- Keeps mud and water out of a seam between two aluminium case pieces that close metal to metal.
- Datum: middle of the seam. One piece has a raised register, 1 mm high. Its outline is 0.03 mm inside this line: 18 x 38 mm, corners cut 4.1 mm at 45°, all corners rounded 2.5 mm.
- At (±8.4, −3.3) the line bends inward round a screw, to x ±6.78.
- The other piece has a rebate round the register's foot, reaching 0.7 mm outside the line and 0.45 mm high.
- The seal must stay inside all six screws and must not keep the seam from closing.
- −10 to 60 °C; opened now and then for greasing.
- Two seams in each product, 6,000 rings a year.

A plain O-ring would bridge the two inward bends at the side screws. This ring is therefore moulded to the seam's own outline and hugs the register all round.

Silicone stays soft over −10 to 60 °C. The cord is 0.55 mm square with 0.2 mm corner radii. The 0.45 mm rebate squeezes it by 0.10 mm, or 18 %.

Rubber needs somewhere to go. The cord's section is 0.27 mm², and the room between register and rebate is 0.73 x 0.45 = 0.33 mm², so the ring fills about four fifths of it and the metal faces still meet.

The mould parts at the middle of the cord's height. Any flash then lies on the sides, clear of the upper and lower bands that seal.

CAD program (CadQuery, mm):

```python
"""Seam ring. Moulded to the seam's outline, so that it hugs the register and passes inside the screws."""

import cadquery as cq

WIDTH = 20
LENGTH = 40
SIDE_X, SIDE_Y = 8.4, -3.3
SIDE_SCREWS = [(-SIDE_X, SIDE_Y), (SIDE_X, SIDE_Y)]
WALL, CAVITY_CORNER, CAVITY_R, SIDE_BOSS_R = 1, 4.1, 2.5, 1.62
REGISTER_PLAY = 0.03
SEAM_CORD = 0.55
SEAM_CORD_R = 0.2


def cavity_outline(grow):
    """The inside of the walls at both seams, passing inside the six screws."""
    left, right = [cq.Vector(x, y, 0) for x, y in SIDE_SCREWS]
    outline = (
        cq.Sketch()
        .rect(WIDTH - 2 * WALL, LENGTH - 2 * WALL)
        .vertices()
        .chamfer(CAVITY_CORNER)
        .reset()
        .push([cq.Location(left, cq.Vector(0, 0, 1), 180), cq.Location(right)])
        .circle(SIDE_BOSS_R, mode="s")
        .reset()
        .vertices()
        .fillet(CAVITY_R)
        .reset()
    )
    return outline.wires().val().offset2D(grow)[0]


path = cavity_outline(SEAM_CORD / 2 - REGISTER_PLAY)
cord = cq.Sketch().rect(SEAM_CORD, SEAM_CORD).vertices().fillet(SEAM_CORD_R).reset()

result = (
    cq.Workplane(cq.Plane(path.startPoint(), cq.Vector(0, 0, 1), path.tangentAt(0)))
    .placeSketch(cord)
    .sweep(path, transition="transformed")
)
```
